A robot's head turns on an upright drive inside its neck. This part holds the drive's body and carries the skull. Datum: the drive's axis at its mounting face, z up.

- Drive: 36 mm across, rising to z 47.5. Its output points down through a 20 mm hub. Four M2 threads on a 30 mm circle face down, 45° from x.
- The drive's plug, on top, reaches z 53. It is plugged in after the drive is fitted, and a camera cable passes it on the way up.
- The fixed neck begins at z -3.
- The skull has a spigot of 35.7 mm that enters 10 mm from above and rests at z 74. Two 2.9 mm tapping screws hold it at z 69, on the x axis.
- Two cable saddles with feet 10 mm high are bonded to the outside at z 8, 22° to each side of the back.
- Head under 1 kg, torque up to 10 N m, ±155°. 100 a year.

Everything here is round and shares one axis, so I make a tube and turn it from 6061. One straight 36.05 mm bore centres the drive at the bottom and the skull's spigot at the top. With an outside of 41 mm the wall is 2.5 mm.

At the lower end a 2.5 mm lip takes the countersunk M2 screws and leaves 0.5 mm to the fixed neck. Its opening of 22 mm clears the hub. The tube ends at z 74, so between the plug and the spigot 11 mm remain for the cables to bend.

Fingers and cables must reach that plug. Front and back each get a milled window, 24 x 44 mm with 11 mm corners, from z 16 to 60. The solid sides carry the skull's two screw holes, 3.4 mm. The windows start at 16 so that the cable saddles still have full wall under them.

CAD program (build123d, mm):

```python
"""Head post."""

import math
from dataclasses import dataclass
from build123d import *

X, Y, Z = Vector(1, 0, 0), Vector(0, 1, 0), Vector(0, 0, 1)
CUT = Mode.SUBTRACT
FAR = 400  # a cut that runs right through


def frame(at, z, x):
    return Location(Plane(origin=at, x_dir=x, z_dir=z))


def polar(radius, angle):
    return radius * math.cos(math.radians(angle)), radius * math.sin(math.radians(angle))


PLAY = 0.05
LEAD_IN, RELIEF = 0.5, 0.4  # chamfer at a seat's mouth; how much thinner a drive is behind the ring that centres it
CLEAR = {2: 2.2, 2.5: 2.7, 3: 3.4, 4: 4.5, 5: 5.5, 6: 6.6}
SUNK_HEAD = 2.24  # ISO 10642 head diameter, in thread diameters


@dataclass(frozen=True)
class Flange:
    """What a link sees of a drive."""

    name: str
    od: float
    lip: float  # thickness of the link's wall in front of the mounting face
    lip_bore: float
    mounts: tuple  # count, thread, circle
    proud: float  # height of the output face
    pilot: float  # how deep the hub sits in the link
    hub: float
    outs: tuple  # count, thread, circle
    dowels: int
    dowel: float

    shoulder = property(lambda s: s.proud - s.pilot)  # where the link's own face lies


@dataclass(frozen=True)
class Drive(Flange):
    """A drive built as a stack: output bearing, reducer, motor, end shield, board and cap, drawn together by tie screws."""

    ties: tuple  # count, thread; on the circle of the mounts
    bearing: float  # width of the output bearing
    teeth: float  # pitch diameter of the reducer's ring
    cup: float  # from the output bearing to the ring's flange
    flange: float
    boss: tuple  # thread of the screws in the reducer's output, and their circle in a flexspline
    motor: tuple  # stator diameter, stack, end winding, air gap diameter, rotor bore
    ball: tuple  # rotor bearings: bore, outside, width
    stub: float  # the end of the rotor's shaft in the reducer, or the sun's own shank in the rotor's shaft
    spindle: float
    board: str
    length: float
    dome: float = 0  # a cap that is narrower than the housing
    extra: float = 0  # a longer gear room, for a third stage or wider teeth
    shank: tuple = ()  # of a sun that is too small for a bore: length of its pilot; its hexagon across flats, and long

    circle = property(lambda s: s.mounts[2])
    shell = property(lambda s: s.od - RELIEF)
    register = property(lambda s: s.shell - 2)
    z_cup = property(lambda s: -s.bearing)
    z_ring = property(lambda s: s.z_cup - s.cup - s.extra)
    z_web = property(lambda s: s.z_ring - s.flange)
    z_room = property(lambda s: s.z_web - s.ball[2] - 1)
    z_stack = property(lambda s: s.z_room - GAP - s.motor[2])
    z_rear = property(lambda s: s.z_stack - s.motor[1])
    z_shield = property(lambda s: s.z_rear - s.motor[2] - GAP - 1)
    z_cap = property(lambda s: s.z_shield - SHIELD)
    z_board = property(lambda s: s.z_cap - BOARD_POST)
    z_end = property(lambda s: -s.length - s.extra)
    z_spindle = property(lambda s: s.z_cup + SPINDLE_SEAT)
    z_tie = property(lambda s: s.z_cap - CAP_FLANGE if s.dome else s.z_end + s.ties[1])
    bore = property(lambda s: s.circle - s.ties[1] - 2)
    cap_bore = property(lambda s: s.dome - 4 if s.dome else s.bore)
    bonded = property(lambda s: s.ties[1] <= 2)  # no reamer is under 2, so the smallest dowels are glued in
    flat = property(lambda s: round(0.42 * s.stub, 1))  # from the axis to the flat that drives the reducer
    boss_t = property(lambda s: round(s.teeth / 7) / 2)
    spigot = property(lambda s: round(s.hub / 4))  # centres the reducer's output on the bearing
    thread_depth = property(lambda s: (s.proud + s.bearing) / 2 - 0.25)


GAP = 0.5
SHIELD = 2
BOARD_POST = 2
CAP_FLANGE = 3
SPINDLE_SEAT = 4
WRIST = Drive("Wrist drive", 36, 2.5, 22, (4, 2, 30), 4.5, 1.5, 20, (4, 2.5, 14), 1, 2,
              (4, 2), 5, 23, 5.5, 3, (2, 0), (25, 8, 1.5, 15, 11), (5, 9, 3), 4, 1.5, "Wrist driver", 42.5)
POST_D, POST_TOP, POST_WINDOW, POST_PLUG = 41, 74, (24, 44, 38), 10


def outline(corners):
    """A face through corners (u, v); a third number is the corner's radius, or its chamfer if negative."""
    points = [Vector(*c[:2]) for c in corners]
    if sum(a.cross(b).Z for a, b in zip(points, points[1:] + points[:1])) < 0:
        return outline(corners[::-1])
    turns = []
    for k, corner in enumerate(corners):
        here, size = points[k], corner[2] if len(corner) > 2 else 0
        back, on = (points[k - 1] - here).normalized(), (points[(k + 1) % len(points)] - here).normalized()
        half = math.radians(back.get_angle(on)) / 2
        leg = size / math.tan(half) if size > 0 else -size
        middle = here + (back + on).normalized() * (size / math.sin(half) - size) if size > 0 else None
        turns.append((here + back * leg, middle, here + on * leg))
    return closed(turns)


def closed(turns):
    """Straight lines from turn to turn; a turn is (start, middle of its arc or None, end)."""
    edges = []
    for (start, middle, end), following in zip(turns, turns[1:] + turns[:1]):
        if (end - start).length > 1e-6:
            edges.append(Edge.make_line(start, end) if middle is None else Edge.make_three_point_arc(start, middle, end))
        if (following[0] - end).length > 1e-6:
            edges.append(Edge.make_line(end, following[0]))
    return Face(Wire(edges))


def pad(width, height, radius=0, u=0, v=0):
    return outline([(u + i * width / 2, v + k * height / 2, radius) for i, k in ((-1, -1), (1, -1), (1, 1), (-1, 1))])


def through(front_view, y0, y1, mode=Mode.ADD):
    extrude(Plane.XZ.offset(-y0) * front_view, y1 - y0, dir=Y, mode=mode)


def turned(profile, mode=Mode.ADD, places=(Location(),)):
    """Revolves corners (diameter, z) about the z axis of each place."""
    solid = Solid.revolve(Plane.XZ * outline([(c[0] / 2, *c[1:]) for c in profile]), 360, Axis.Z)
    add([place * solid for place in places], mode=mode)


def circle_of(count, circle, place=Location(), start=0.5):
    """Places on a bolt circle; the first lies half a step from +x."""
    return [place * Pos(*polar(circle / 2, 360 * (k + start) / count)) for k in range(count)]


def holes(places, d, depth):
    """Holes that run along -z of each place."""
    turned([(0, 0), (d, 0), (d, -depth), (0, -depth)], CUT, places)


def bored(places, d, depth):
    """Seats with a lead-in."""
    turned([(0, 0), (d + 2 * LEAD_IN, 0), (d, -LEAD_IN), (d, -depth), (0, -depth)], CUT, places)


def countersunk(places, m, depth):
    turned([(0, 0), (SUNK_HEAD * m, 0), (CLEAR[m], (CLEAR[m] - SUNK_HEAD * m) / 2), (CLEAR[m], -depth), (0, -depth)], CUT, places)


def mount_places(size, place, lip=0):
    return circle_of(size.mounts[0], size.mounts[2], place * Pos(0, 0, lip or size.lip))


def drive_seat(size, place, depth, lip=0):
    """The bore that centres a drive, and the wall that it is screwed to."""
    lip = lip or size.lip
    if depth:
        bored([place * Pos(0, 0, -depth) * Rot(180, 0, 0)], size.od + PLAY, depth)
    holes([place * Pos(0, 0, lip)], size.lip_bore, lip)
    countersunk(mount_places(size, place, lip), size.mounts[1], lip)


def radial(d, z, count=4, start=0):
    """Places round a tube, facing outward."""
    return [Rot(0, 0, start + 360 * k / count) * frame((d / 2, 0, z), X, Z) for k in range(count)]


with BuildPart() as post:
    turned([(0, -WRIST.lip), (POST_D, -WRIST.lip, -LEAD_IN), (POST_D, POST_TOP), (0, POST_TOP)])
    drive_seat(WRIST, frame((0, 0, 0), -Z, Y), POST_TOP)
    through(pad(*POST_WINDOW[:2], 11, 0, POST_WINDOW[2]), -FAR, FAR, CUT)
    holes(radial(POST_D, POST_TOP - POST_PLUG / 2, 2), CLEAR[3], POST_D / 2)

result = post.part
```
